- Clear cover for the red navigation lamp at an aeroplane's left wing tip. It completes the rounded front corner of the tip.
- Datum: x aft from the wing's spar, y outward from the aeroplane's centre, z up from the chord plane.
- It stands on a flat face of the tip at y 1564. There the wing's nose is at x −85, and the section reaches 24 above and 11 below the chord plane.
- The solid part of the tip begins at x −14. The cover must run flush into it.
- The tip ends at y 1600, where its leading edge has swept back to about x −50.
- The lamp, 5 mm across, stands at x −33, z 5 and reaches out to y 1580.
- Rain, sunlight and knocks in transport. 120 a year.

Light must leave forward and sideways through a rounded corner, so the whole corner is clear. I thermoform it from PETG, which is tough enough for knocks in a car boot, over a raised tool. Plain PETG yellows and turns brittle in sunlight, so I order the sheet in a UV-stabilised grade.

The cover is about 71 mm long, 36 mm deep along the span and 35 mm high. It is open on two sides, inboard and aft, where it meets the tip. All its surfaces therefore widen toward the openings, and it lifts off the tool.

The wall is 1.5 mm at the nose and at the outboard end, and thins to about 1.2 mm in places between them. That leaves the lamp's end well clear of the inside, and gives an edge broad enough to bond. Both edges stop 0.1 mm short of the tip's faces for the adhesive. There are no screws, so nothing shades the lamp.

The model, in FreeCAD:

```python
"""Lamp cover left, of clear UV-stabilised PETG. Here y runs toward the right wing, so the finished cover lies at negative y: the brief's y with its sign changed."""

import math
import FreeCAD as App
import Part
from FreeCAD import Vector

SPAN = 3200
WING_ROOT, WING_TIP = (100, -100, 331, 47, 17), (1562, -85, 280, 24, 11)
UNDER_BLUNT = 0.75
TIP_FLANGE = 2
LENS_END = -14
LENS_WALL = 1.5


def block(x0, x1, y0, y1, z0, z1):
    return Part.makeBox(x1 - x0, y1 - y0, z1 - z0, Vector(x0, y0, z0))


def between(a, b, value):
    """The row on the straight line through two rows whose first entry is value."""
    return [p + (q - p) * (value - a[0]) / (b[0] - a[0]) for p, q in zip(a, b)]


FOIL_STEPS = 18
NACA = ((1, 2.969), (2, -1.26), (4, -3.516), (6, 2.843), (8, -1.036))  # power of the root of the chord, and its factor


def foil(lead, chord, height, blunt, to):
    """One side of a four-digit NACA section from the leading edge to x = to; blunt moves its crest forward."""
    power = 2 / blunt

    def point(t):
        return lead + chord * t**power, height * sum(c * t**n for n, c in NACA)

    last = ((to - lead) / chord) ** (1 / power)
    return [point(last * k / FOIL_STEPS) for k in range(FOIL_STEPS + 1)]


def curve(points):
    spline = Part.BSplineCurve()
    spline.interpolate(Points=points, Parameters=[float(k) for k in range(len(points))])
    return spline.toShape()


def full_section(y, z0, upper, lower):
    upper = [Vector(x, y, z0 + z) for x, z in upper]
    lower = [Vector(x, y, z0 - z) for x, z in lower]
    return Part.Wire([curve(upper), Part.LineSegment(upper[-1], lower[-1]).toShape(), curve(lower)])


def tip_body(inset=0):
    """The rounded wing tip, outboard of its flange."""
    y0, lead, chord, above, below = between(WING_ROOT, WING_TIP, WING_TIP[0] + TIP_FLANGE)
    sections = []
    for angle in (0, 14, 28, 42, 56, 68, 80):
        shrink = math.cos(math.radians(angle))
        y = y0 + (SPAN / 2 - inset - y0) * math.sin(math.radians(angle)) / math.sin(math.radians(80))
        nose, tail = lead + inset + 42 * (1 - shrink), lead + chord - 16 * (1 - shrink) - 8 * inset
        upper, lower = (foil(nose, tail - nose, (h - inset) * shrink, b, tail - 4 / shrink**0.8) for h, b in ((above, 1), (below, UNDER_BLUNT)))
        sections.append(full_section(y, -2 * (1 - shrink), upper, lower))
    return Part.makeLoft(sections, True, False, False, 8)


TIP_Y = WING_TIP[0] + TIP_FLANGE


def make_lamp_cover_right():
    lens = tip_body().common(block(-200, LENS_END - 0.1, TIP_Y + 0.1, SPAN, -50, 50))
    return lens.cut(tip_body(LENS_WALL))


result = make_lamp_cover_right().mirror(Vector(0, 0, 0), Vector(0, 1, 0))
Part.show(result)
```
